While one end of a saw-chain rivet is being formed, its other, finished head has to be held. This small tool does that, at the tip of a screw-fed handle. The finished head asks for a seat 7.14 mm across. The handle's tip has a round hole, 8 mm in diameter and 11 mm deep with a flat floor and a vent. An O-ring of 5.5 × 1.5 mm is to keep the tool in by friction, yet the user must be able to pull it out with the fingers, since another size replaces it for small chain. The screw pushes with 2 kN. The yearly number is 3,000.

The 8 mm hole leaves little choice of diameter: 7.92 mm slides in and keeps the tool within 0.04 mm of the axis. I make it 16 mm long, so it stands on the hole's floor and 5 mm stay outside for the fingers.

The seat is a ball-shaped cup of 10 mm radius, 7.14 mm across and 0.66 mm deep. It centres the head however the tool is turned, so no key is needed, and a rim of 0.4 mm remains round it.

The O-ring's groove is 5.5 mm in diameter and 2 mm wide, centred 12 mm from the cup, well inside the hole. There the ring has 1.25 mm of room for its 1.5 mm cord, and the squeeze gives the friction. The groove is also the weakest section: 2,000 N on 23.8 mm² is 84 MPa.

It is turned from O1 tool steel, hardened against wear by the rivet heads and blackened. A 0.3 mm chamfer leads it in.

The model, in FreeCAD:

```python
"""Thrust die."""

from math import sqrt

import FreeCAD as App
import Part
from FreeCAD import Vector

PLAY = 0.08  # off the shaft of each running fit
LEAD_IN = 0.3
THRUST_D = 8
THRUST_L = 16
THRUST_RING_AT = 12
CUP = 7.14
CUP_R = 10
THRUST_RING = 5.5
RING_GROOVE = 2


def sag(radius, width):
    """How deep a ball of that radius sinks to leave a hollow of that width."""
    return radius - sqrt(radius**2 - width**2 / 4)


def ring(outside, inside, length, z=0):
    base = Vector(0, 0, z)
    return Part.makeCylinder(outside / 2, length, base).cut(
        Part.makeCylinder(inside / 2, length, base)
    )


cup = CUP

die = Part.makeCylinder((THRUST_D - PLAY) / 2, THRUST_L)
top_edges = [e for e in die.Edges if e.CenterOfMass.z > THRUST_L - 0.01]
die = die.makeChamfer(LEAD_IN, top_edges)
die = die.cut(ring(THRUST_D, THRUST_RING, RING_GROOVE, THRUST_RING_AT - RING_GROOVE / 2))
die = die.cut(Part.makeSphere(CUP_R, Vector(0, 0, sag(CUP_R, cup) - CUP_R)))

result = die
Part.show(result)
```
